Each folding arm of a drone is locked by a sprung cross bar. The user pulls the bar sideways to its length with a finger at each end; this piece is what the finger holds.

Datum: the bar's axis and mid-length.

- Bar: steel dowel, 4 mm m6, 50 mm long. The piece goes on last, from the end, and must never come off.
- The bracket's side face is 17.5 mm from mid-length; the bar ends at 25.
- Travel 5 mm, against a spring of 4 to 8 N.
- At the end of travel a wall corner stands 6.3 mm from the bar's axis.
- It must be found at a glance on a black airframe.
- Outdoor use; 480 a year.

Between the bracket and the bar's end there are 7.5 mm. A 7 mm knob, flush with the end, keeps 0.5 mm off the bracket. The wall allows a radius of 6.3 mm; a 10 mm diameter leaves 1.3 mm at full travel.

Eight newtons shared by two fingers is light, but the knob is small. A groove 2 mm wide, down to 8.5 mm diameter, gives the fingertip an edge. The rims have 0.8 mm chamfers so that they don't bite.

It is turned from 6061-T6 and anodised red, to show against black. The bore is reamed to 3.99 mm, a press fit on the m6 dowel, and goes right through. A 0.4 mm lead-in on the inner end starts it straight. At the groove 2.25 mm of wall remains round the bore.

The part in CadQuery (millimetres):

```python
"""Latch knob; z runs outward along the bar's axis from the knob's inner end, which sits 18 mm from the bar's mid-length."""

import cadquery as cq

LEAD_IN = 0.4
LATCH_D = 4
KNOB_D, KNOB_L, KNOB_GROOVE, KNOB_WAIST = 10, 7, 2, 8.5
PIN_GRIP = 0.01

groove = (
    cq.Workplane("XY")
    .workplane(offset=KNOB_L / 2)
    .circle(KNOB_D)
    .circle(KNOB_WAIST / 2)
    .extrude(KNOB_GROOVE / 2, both=True)
)

knob = (
    cq.Workplane("XY")
    .circle(KNOB_D / 2)
    .extrude(KNOB_L)
    .edges("%CIRCLE")
    .chamfer(0.8)
    .cut(groove)
    .faces(">Z")
    .workplane()
    .hole(LATCH_D - PIN_GRIP)
    .faces("<Z")
    .edges(cq.selectors.RadiusNthSelector(0))
    .chamfer(LEAD_IN)
)

result = knob
```
